- The nut runs on a fixed 316L tube and presses its head against a metal gasket. Datum: the flange face behind the nut, z = 0.
- Tube: 15.2 mm h8, from z = 0 to the flat back of a collar at z = 30.9. The collar is 20.15 mm across, with a 0.25 mm fillet at its root.
- The nut must turn freely and slide at least 9 mm between flange and collar, so up to 21.9 mm of length is available.
- At rest it sits on a flat 24.3 mm across; outside that the flange slopes away.
- Mating nut: 7/8-14 UNF, right hand, silver-plated, overlapping by up to 9 mm. Ours is class 2A.
- Tool: 15/16 inch spanner. Tightening is 1/8 to 1/4 turn past finger tight.
- Room air, no grease, bakes at 150 °C.
- Yearly need: 3,000, from a lathe shop.

Drawn 15/16 inch hexagon bar already has the spanner's flats, so only the rest is turned. 316L matches the tube, so both expand alike in the bake, which helps the gasket to keep its load.

The length is 20.6 mm, which leaves 10.3 mm of travel. It divides into 7.9 mm of hexagon, a 3.4 mm neck and 9.3 mm of thread, enough for the 9 mm overlap. The neck is 19.4 mm across, below the thread's 19.9 mm root, so the threading tool runs out in free space.

The bore is 15.5 mm, 0.3 mm over the tube, so the nut spins freely. Both mouths have 0.35 mm chamfers; the front one clears the collar's fillet, so the flat 19.8 mm nose bears squarely on the collar. At the other end, the corner chamfer leaves a round face 23.8 mm across that sits wholly on the flange's flat. Nose, bore and thread are cut in one chucking, then the nut is passivated.

The model, in build123d:

```python
"""Male nut."""

from math import radians, tan
from build123d import *

NUT_L, NUT_BORE, MOUTH = 20.6, 15.5, 0.35  # the mouth's chamfer clears the collar's fillet
HEX_AF, HEX_H, HEX_ANGLE = 23.81, 7.9, 15
CORNER_D = 27.3  # over the hexagon's blunted corners
NECK_D, NECK_L, NECK_R = 19.4, 3.4, 0.6
THREAD_D, PITCH = 22.1, 1.814  # nominal 22.23; class 2A allows 21.92 to 22.18
THREAD_DEPTH, THREAD_ROOT, THREAD_ANGLE = 1.1, 0.3, 60  # pitch diameter 20.95; class 2A allows 20.87 to 21.01
NOSE_D = 19.8
CORNER_H = (CORNER_D - HEX_AF) / 2 * tan(radians(HEX_ANGLE))
THREAD_Z = HEX_H + NECK_L
RUN_IN, RUN_OUT = (THREAD_D - NOSE_D) / 2, (THREAD_D - NECK_D) / 2  # 45 degree chamfers


def corners(sketch, *points):
    """The vertices of a half section that lie at these (radius, height) points."""
    return [sketch.vertices().sort_by_distance((*p, 0))[0] for p in points]


def thread_groove():
    """One turn of the thread's groove, rising from z = 0."""
    root, deep = THREAD_D / 2 - THREAD_DEPTH, THREAD_DEPTH + 0.1
    half = THREAD_ROOT / 2 + deep * tan(radians(THREAD_ANGLE / 2))
    with BuildPart() as groove:
        with BuildLine():
            Helix(PITCH, PITCH, THREAD_D / 2)
        with BuildSketch(Plane.XZ):
            Polygon((root, -THREAD_ROOT / 2), (root + deep, -half), (root + deep, half), (root, THREAD_ROOT / 2), align=None)
        sweep(is_frenet=True)
    return groove.part


groove = thread_groove()
neck = (NECK_D / 2, HEX_H)
mouths = [(NUT_BORE / 2, NUT_L), (NUT_BORE / 2, 0)]
with BuildPart() as nut:
    with BuildSketch(Plane.XZ) as section:
        Polygon((HEX_AF / 2, 0), (CORNER_D / 2, CORNER_H), (CORNER_D / 2, HEX_H - CORNER_H), (HEX_AF / 2, HEX_H),
                neck, (NECK_D / 2, THREAD_Z), (THREAD_D / 2, THREAD_Z + RUN_OUT),
                (THREAD_D / 2, NUT_L - RUN_IN), (NOSE_D / 2, NUT_L), *mouths, align=None)
        fillet(corners(section, neck), NECK_R)
        chamfer(corners(section, *mouths), MOUTH)
    revolve(axis=Axis.Z)
    with BuildSketch():
        RegularPolygon(HEX_AF / 2, 6, major_radius=False)
    extrude(amount=NUT_L, mode=Mode.INTERSECT)
    for turn in range(int((NUT_L - THREAD_Z) / PITCH) + 1):
        with Locations((0, 0, THREAD_Z + turn * PITCH)):
            add(groove, mode=Mode.SUBTRACT)

result = nut.part
```
